Stones and careless handling hit the lower edge of a spraying drone's rotor motor, a painted casting 134 mm across. Protect that edge with a part under the motor's flat base. From the motor's axis, six M3 threads lie on a 122 mm circle, the first 15° from the aircraft's fore-and-aft line. Eleven cooling holes, 19 mm across on a 100 mm circle, should stay open. A rubber grommet for the motor leads, with a 23 mm flange under the base, is centred 50 mm outboard, and the motor's seat reaches out to 50 mm from the axis. Washing and spray reach every surface. We build 2,000 drones a year with two motors each.

A replaceable ring of thin sheet takes the scratches and dents from below in place of the casting. I use 0.91 mm 5052-H32, anodised: it adds little mass at the end of the arm and resists the spray.

The outside is 133 mm, half a millimetre inside the motor's edge all round, so the ring cannot catch. But a knock from the side still lands on the casting's painted edge, so the ring as drawn protects it only from below. The outside must grow to 136 mm: the sheet then stands 1 mm proud and meets a wall or a crate first. Its rim must be deburred, as it could then catch, and a stone that strikes above the sheet will still mark the paint. The inside is 114 mm. That clears the seat by 7 mm and covers only the outer 2.5 mm of the cooling holes.

The ring would cross the lead grommet, so a 25 mm hole round the grommet's centre bites into its inner edge. About 4 mm of sheet stays outside that bite, and the ring remains closed.

Six 3.4 mm holes on the 122 mm circle match the threads. Every feature is a flat outline, so laser cutting makes the part in one step.

The model, in OpenSCAD:

```openscad
// Guard ring.

$fn = 256;

MOTOR_R = 67;
GUARD_RING_T = 0.91;
RING_SCREWS = ring_of(61, 6, 15);
CLEAR_3 = 3.4;
STATOR_LEADS = [0, -50];

function polar(r, angle) = [r * cos(angle), r * sin(angle)];

function ring_of(r, count, start = 0) =
    [for (k = [0 : count - 1]) polar(r, start + 360 * k / count)];

module holes(points, d) {
    for (p = points)
        translate(p) circle(d = d);
}

linear_extrude(GUARD_RING_T)
    difference() {
        circle(d = 2 * MOTOR_R - 1);
        circle(d = 2 * MOTOR_R - 20);
        holes([STATOR_LEADS], 25);
        holes(RING_SCREWS, CLEAR_3);
    }
```
